- Holds a hand-held stop button on the left hip of a worn exoskeleton. The wearer lifts it out with either hand, lead and all, and puts it back without looking.
- Datum: a strut's pivot on the outer face of a vertical 6 mm plate; x rearward, y up, z outward.
- Plate: free 6.6 mm holes at y 72, x −48, −24, 0 and 24. It is flat back to x 30, then bends away inward; its top edge is at y 87.
- Strut: its round end, radius 36 about the pivot, stands up to 12 mm off the plate and swings. Keep pendant and cradle clear of it.
- Pendant: grip 28 diameter and 74 long, under a collar 32 diameter and 8 high, with the button on top. A 5 mm lead leaves at the bottom. 90 g.
- A hand may press the button down with 50 N.
- Indoors; 20 a year.

The pendant has to lift straight out, so it hangs by its collar in an open ring. The ring's bore is 28.6, which leaves the 32 collar a 1.7 mm ledge. A 10 mm gap at the rear lets the 5 mm lead out sideways once the grip is clear.

I put the ring's axis at x 58, y 44, z 22, behind the strut. The grip then passes 8 mm behind the strut's round end. The plate has already bent away there, so a 5 mm arm reaches back from the two holes at x 0 and 24. A web 20 wide joins it to the ring, which is 20 high so that the grip doesn't tip.

With 50 N on the button, the arm bends over about 31 mm of width just below the bolts: 50 × 19.5 / 128 = 8 MPa, which PA12 carries easily.

Arm, web and ring lie in two planes. Printed from nylon powder they are one piece without a mould, which 20 a year wouldn't pay for.

CAD program (CadQuery, mm):

```python
"""Pendant cradle."""

import cadquery as cq

GRID = 24
CLEAR = {3: 3.4, 4: 4.5, 5: 5.5, 6: 6.6, 8: 9}  # clearance holes
WING_COLUMNS = [-GRID * k for k in range(1, 5)]
WING_ROWS = [GRID * (k + 0.5) for k in range(-3, 3)]
PENDANT_AT = (58, 44, 22)
PENDANT_D = 28
CRADLE_T, CRADLE_H, CRADLE_WALL, CRADLE_PLAY, CRADLE_GAP, CRADLE_EDGE = 5, 20, 4, 0.6, 10, 10
CRADLE_BOLTS = [(y - WING_COLUMNS[1], WING_ROWS[-1] - WING_ROWS[2]) for y in WING_COLUMNS[:2]]

(x, y, z), (back, row), (front, _), ring_r = PENDANT_AT, *CRADLE_BOLTS, PENDANT_D / 2 + CRADLE_WALL

arm = (
    cq.Workplane("XY")
    .polyline([
        (front - CRADLE_EDGE, row + CRADLE_EDGE),
        (front - CRADLE_EDGE, row - CRADLE_EDGE),
        (back, row - CRADLE_EDGE),
        (x - ring_r, y - CRADLE_H),
        (x + CRADLE_EDGE, y - CRADLE_H),
        (x + CRADLE_EDGE, y),
        (x - ring_r, row + CRADLE_EDGE),
    ])
    .close()
    .extrude(CRADLE_T)
    .edges("|Z")
    .filter(lambda corner: corner.Center().y > y + 1)
    .fillet(CRADLE_T)
    .faces(">Z")
    .workplane(origin=(0, 0, 0))
    .pushPoints(CRADLE_BOLTS)
    .hole(CLEAR[6])
)

ring = (
    cq.Sketch()
    .circle(ring_r)
    .push([(0, -z / 2)])
    .rect(2 * CRADLE_EDGE, z)
    .reset()
    .circle((PENDANT_D + CRADLE_PLAY) / 2, mode="s")
    .push([(ring_r / 2, 0)])
    .rect(ring_r, CRADLE_GAP, mode="s")
    .reset()
    .clean()
)
cradle = arm.union(cq.Workplane("XZ", origin=(x, y, z)).placeSketch(ring).extrude(CRADLE_H))

result = cradle
```
